On the front of a pipette's handle, one dark panel frames the display and the keys. Datum: the display's centre; millimetres, z up.

- Handle: PC-ABS, about 30 wide here. Its front is curved, some 4 further back at x = ±12 than in the middle. It is free from z = −50 to 46, and will be recessed by 1 to suit the panel's outline.
- Window: 19.3 wide and 32.8 high, narrowing to 15 at the foot. It is bonded from behind by a flange 0.7 wide.
- Keys: three side by side, centred at z = 26 and x = −6.9, 0 and 6.9, and one above at z = 37.1. They ride loose on their switches' plungers, in sockets 2.7 deep with 0.1 of play, and must be kept in. Their flanges reach 0.6 past the caps. They move 0.25 under 4 N and mustn't rub.
- It is wiped with 70% ethanol.
- 5,000 a year.

The panel is an oval, 23.8 mm wide and 82.4 mm high, that follows the handle's curve. It is 1.3 mm thick: 1 mm fills the recess and 0.3 mm stands proud.

It has two openings. The window's is cut to the pane's outline, so the pane's flange bonds behind the edge. All four keys share the other, which leaves a rim of about 1 mm round them. The caps have 0.25 mm of play there, and the remaining 0.35 mm of their flanges is caught behind the rim. The middle key meets the rim only at its foot; if its top is pulled forward, its socket jams on the switch's plunger before it can come off. So the panel, with the plungers, holds the keys in without any part of its own for that. A bar 3.9 mm high separates the openings and ties the two sides together.

Because the handle curves away, the panel's side edges would run out sharp at the back. Along the widest part they are cut off flat.

It is injection moulded, which gives the curved skin and both openings at once. PC-ABS is the handle's own material, so the bonded joint isn't strained when the temperature changes.

The model, in FreeCAD:

```python
"""Fascia. Heights are from the tips' ends, so the display's centre lies at z = 197.5; the front faces -y."""

import math
import FreeCAD as App
import Part
from FreeCAD import Vector

HANDLE = [(143, 11.9, 11.9, 11.9, 2), (152, 12, 12.8, 12.5, 2.2), (160, 12.2, 14.3, 13.7, 2.5), (170, 12.8, 16.4, 15.6, 2.8), (180, 13.7, 18, 17.4, 3),
          (190, 14.6, 18.8, 18.7, 3), (200, 15.1, 19, 19.4, 3), (210, 15.2, 19, 19.6, 3), (220, 15.1, 18.8, 19.4, 3), (228, 14.8, 18.5, 18.9, 2.9),
          (235, 14.6, 18.3, 18.3, 2.7), (240, 14.7, 18.7, 18.2, 2.5), (244, 15.3, 19.8, 18.7, 2.3), (248, 16.4, 20.8, 19.7, 2.2), (253, 18.2, 21.5, 21, 2.1)]
FASCIA_Z0, FASCIA_Z1, FASCIA_HALF, FASCIA_BACK = 159, 241.4, 11.9, -14
FASCIA_EDGE = [(3.6, 162.2), (7.3, 171.2), (10.9, 189.4), (FASCIA_HALF, 207), (10.6, 224), (8, 233), (4.4, 239.3)]
RECESS = 1
PROUD = 0.3
KEY_RIM = 1.05
WINDOW_Z0, WINDOW_Z1, WINDOW_HALF = 181, 214, (7.6, 9.5, 9.5)  # half widths at the foot, middle and top
SOFT_KEY_Z0 = 218.2
DISPLAY_Z = (WINDOW_Z0 + WINDOW_Z1) / 2


def rib(x, z, width, height, y0, y1):
    """A block that is width x height and reaches from depth y0 forward to y1."""
    return Part.makeBox(width, y0 - y1, height, Vector(x - width / 2, y1, z - height / 2))


def clamped_spline(points, start, end):
    """The smooth cubic through points at parameters 0, 1, 2..., with the derivatives start and end at its ends."""
    second = points[0] + start * (1 / 3)
    second_last = points[-1] - end * (1 / 3)
    count = len(points) - 2

    # tridiagonal system for the inner poles
    diagonal = [3.5] + [4.0] * (count - 2) + [3.5]
    rhs = [p * 6 for p in points[1:-1]]
    rhs[0] = rhs[0] - second * 1.5
    rhs[-1] = rhs[-1] - second_last * 1.5
    for i in range(1, count):
        rhs[i] = rhs[i] - rhs[i - 1] * (1 / diagonal[i - 1])
        diagonal[i] -= 1 / diagonal[i - 1]
    inner = [rhs[-1] * (1 / diagonal[-1])]  # from the last to the first
    for i in reversed(range(count - 1)):
        inner.append((rhs[i] - inner[-1]) * (1 / diagonal[i]))

    poles = [points[0], second] + inner[::-1] + [second_last, points[-1]]
    curve = Part.BSplineCurve()
    curve.buildFromPolesMultsKnots(poles, [4] + [1] * count + [4], [float(k) for k in range(count + 2)], False, 3)
    return curve


def handle_section(row, side, inset, past):
    z, half, front, rear, n = row
    a = half - inset
    b = (rear if side > 0 else front) - inset + past
    lean = math.tan(math.radians(1.5))
    points = []
    for k in range(13):
        t = k * math.pi / 12
        r = (abs(math.cos(t)) ** n + abs(math.sin(t)) ** n) ** (-1 / n)
        points.append(Vector((a - lean * b * r * math.sin(t)) * r * math.cos(t), side * (b * r * math.sin(t) - past), z))
    start, end = [Vector(-lean, side * way, 0) * (b * math.pi / 12) for way in (1, -1)]
    skin = clamped_spline(points, start, end).toShape()
    return Part.Wire([skin, Part.makeLine(points[-1], points[0])])


def handle_body(side, inset=0, past=0):
    """The handle's front or rear half, solid, with its skin set in by inset; it reaches past the parting by past."""
    return Part.makeLoft([handle_section(row, side, inset, past) for row in HANDLE], True, False, False, 8)


def handle_room(side, inset):
    return handle_body(side, inset, 0.5)


def oval(grow=0):
    """The fascia's outline, drawn out through the front."""
    mid, half = (FASCIA_Z0 + FASCIA_Z1) / 2, (FASCIA_Z1 - FASCIA_Z0) / 2
    points = [(0, FASCIA_Z0), *FASCIA_EDGE, (0, FASCIA_Z1), *[(-x, z) for x, z in FASCIA_EDGE[::-1]]]
    outline = Part.BSplineCurve()
    outline.interpolate(Points=[Vector(x * (1 + grow / FASCIA_HALF), -5, mid + (z - mid) * (1 + grow / half)) for x, z in points],
                        PeriodicFlag=True)
    return Part.Face(Part.Wire([outline.toShape()])).extrude(Vector(0, -20, 0))


def window():
    """The window's outline, drawn out through the front."""
    edge = list(zip(WINDOW_HALF, (WINDOW_Z0, DISPLAY_Z, WINDOW_Z1)))
    right = [Vector(x, -5, z) for x, z in edge]
    left = [Vector(-x, -5, z) for x, z in edge]
    outline = Part.Wire([
        Part.Arc(*right).toShape(),
        Part.makeLine(right[2], left[2]),
        Part.Arc(*left[::-1]).toShape(),
        Part.makeLine(left[0], right[0]),
    ])
    prism = Part.Face(outline).extrude(Vector(0, -20, 0))
    corners = [e for e in prism.Edges if e.BoundBox.YLength > 19]
    return prism.makeFillet(1, corners)


def key_opening():
    return oval(-KEY_RIM).common(rib(0, SOFT_KEY_Z0 + 15, 30, 30.6, 0, -30))


fascia = oval().common(handle_body(-1, -PROUD))
fascia = fascia.cut([handle_room(-1, RECESS), window(), key_opening()])
fascia = fascia.cut(rib(0, 206, 30, 52, 0, FASCIA_BACK))  # blunts the edges behind its widest part

result = fascia.removeSplitter()
Part.show(result)
```
